When a generator runs on gasoline, its LPG inlet stays unused. Dirt or water in it would reach the gas regulator later, so the inlet needs a cap that can't get lost.

- The inlet is a brass cylinder, 24 mm across, that stands 14 mm out of a flat steel panel. It has no thread or groove outside.
- The cap is pushed on and pulled off by hand, with gloves too, and must not shake off while the engine runs.
- A 4 mm cord ties it to the panel, 19 mm below the inlet's axis.
- Room: 30 mm all round the inlet's axis, 30 mm out from the panel.
- Sun, rain, traces of LPG and gasoline.
- Number needed: 40,000 a year.

With a smooth cylinder to hold on to, the cap has to grip by its own stretch, so I make it in nitrile rubber, which also stands fuel. Plain nitrile cracks in sun and ozone, the more so when it stays stretched, so it must be a black grade blended with PVC, which stands both. The bore is 23.3 mm on a 24 mm inlet. That stretches it 3 %, enough to hold by friction yet easy to push on. How firmly it holds is to be tested on a running set.

The bore is 14 mm deep, so the cap's mouth meets the panel just as its end meets the brass. Walls of 3.35 mm and an end of 4 mm keep it stiff enough to handle.

For pulling, a collar of 35 mm stands out near the end, 11 mm from the panel, and fingers hook behind it. Five scallops in its edge give a glove some hold. The sixth place, at the bottom, stays whole for the tab that the cord is fixed to. The tab reaches 28 mm from the axis and has a 4 mm hole 23 mm from the axis. The cord comes through it from behind, and a knot in front holds it. A tab that stood only 2.5 mm past the collar would have no room for the hole, and the cap could get lost; this one stands 10.5 mm past it. For the cord's other end I ask the panel's designer for a 4.5 mm hole 19 mm below the inlet's axis, where a second knot, behind the panel, holds it. The cap is pressed in one piece.

CAD program (FreeCAD, mm):

```python
"""Coupler cap."""

import math

import FreeCAD as App
import Part
from FreeCAD import Vector

profile = [
    (11.65, 0), (15, 0), (15, 11), (17.5, 11), (17.5, 16), (15.5, 18), (11, 18),
    (10.5, 17.2), (9, 17.2), (8.5, 18), (0, 18), (0, 14), (11.65, 14),
]
points = [Vector(0, r, z) for r, z in profile]
body = Part.Face(Part.makePolygon(points + points[:1])).revolve(
    Vector(0, 0, 0), Vector(0, 0, 1), 360
)

eye = Part.makeBox(9, 15, 2, Vector(-9 / 2, -20.5 - 15 / 2, 11))
eye = eye.makeFillet(2, [e for e in eye.Edges if e.BoundBox.ZLength > 1])

grips = []
for i in range(5):
    angle = math.radians(-30 + i * 240 / 4)
    center = Vector(34 / 2 * math.cos(angle), 34 / 2 * math.sin(angle), 13.5)
    grips.append(Part.makeCylinder(7 / 2, 18 - 13.5, center))

cord_hole = Part.makeCylinder(4 / 2, 2, Vector(0, -23, 11))

result = body.fuse(eye).cut(grips).cut(cord_hole).removeSplitter()
Part.show(result)
```
